Eight small anchors join the lower cover of a mobile robot to its steel floor plate. The cover must come off with its anchors, by screws undone from below.

Datum: the plate's top face and the cover's inner face.
- Cover: upright 3 mm ABS wall with a window for each anchor, 16.2 mm wide and 12.2 mm high, level with the plate's top face
- A rubber bumper is glued flat over the outside of the window
- Plate: 6 mm thick; M4 × 12 screws rise through it, 6 mm inside the cover's inner face, in line with the window's middle
- Load: 50 N up, down or outward when somebody grabs the cover
- The thread must survive repeated removal
- Indoors, 10 to 35 °C
- 2,400 a year

ABS bonds to ABS with solvent, so I cut the anchor from 12 mm black ABS plate. One flat outline gives the whole shape, and the plate's thickness is its height.

The body is 30 × 12 mm. Its long side lies on the cover; beside the window and the tenon's corner reliefs this leaves about 96 mm² of glue, so 50 N outward pulls with 0.5 MPa. A tenon 16 mm wide fills the window with 0.2 mm of play, so the window places the block and no gluing jig is needed. The tenon is 2.8 mm long in a 3 mm wall: it stays 0.2 mm below the outer face, and the bumper lies flat.

Each of the two inner corners between tenon and body has a round relief of 3 mm diameter, centred on the corner. Without it, a 3 mm cutter leaves a radius of 1.5 mm there, which rides on the window's edge and holds the body about 1 mm off the cover, so the glue can't close. The reliefs are drilled before the outline is routed, because their mouths are narrower than the cutter. The last 1.3 mm of the tenon keeps its full width and finds the window.

A thread cut in ABS would wear out. A 5 mm hole, drilled upright through the middle, takes an M4 brass insert from below. The hole is 6 mm from the cover, over the plate's screw, with 3.5 mm of plastic behind it and 6.3 mm, tenon included, towards the cover. An M4 × 12 screw passes the 6 mm plate and enters the insert by 6 mm.

The model, in CadQuery:

```python
"""Skirt block. Located by its tenon and solvent-bonded inside the skirt, which is the cover; it takes a brass insert from below.
The plate's top face is z = 0, and the cover's inner face is y = 6."""

import cadquery as cq

BRASS_HOLE = {3: 4, 4: 5}  # for heat-set inserts
BOND = 0.2
WALL = 3
SKIRT_BLOCK = (30, 12, 12)
TENON_W = 16  # through the skirt, behind the bumpers
RELIEF_D = 3  # drilled at the tenon's inner corners, where a cutter's radius would hold the block off the skirt

tenon = cq.Workplane("XY").box(
    TENON_W, SKIRT_BLOCK[1] / 2 + WALL - BOND, SKIRT_BLOCK[2], centered=(True, False, False)
)

result = (
    cq.Workplane("XY")
    .box(*SKIRT_BLOCK, centered=(True, True, False))
    .edges("|Z")
    .fillet(1.5)
    .union(tenon)
    .pushPoints([(s * TENON_W / 2, SKIRT_BLOCK[1] / 2) for s in (1, -1)])
    .circle(RELIEF_D / 2)
    .cutBlind(SKIRT_BLOCK[2])
    .moveTo(0, 0)
    .circle(BRASS_HOLE[4] / 2)
    .cutBlind(SKIRT_BLOCK[2])
)
```
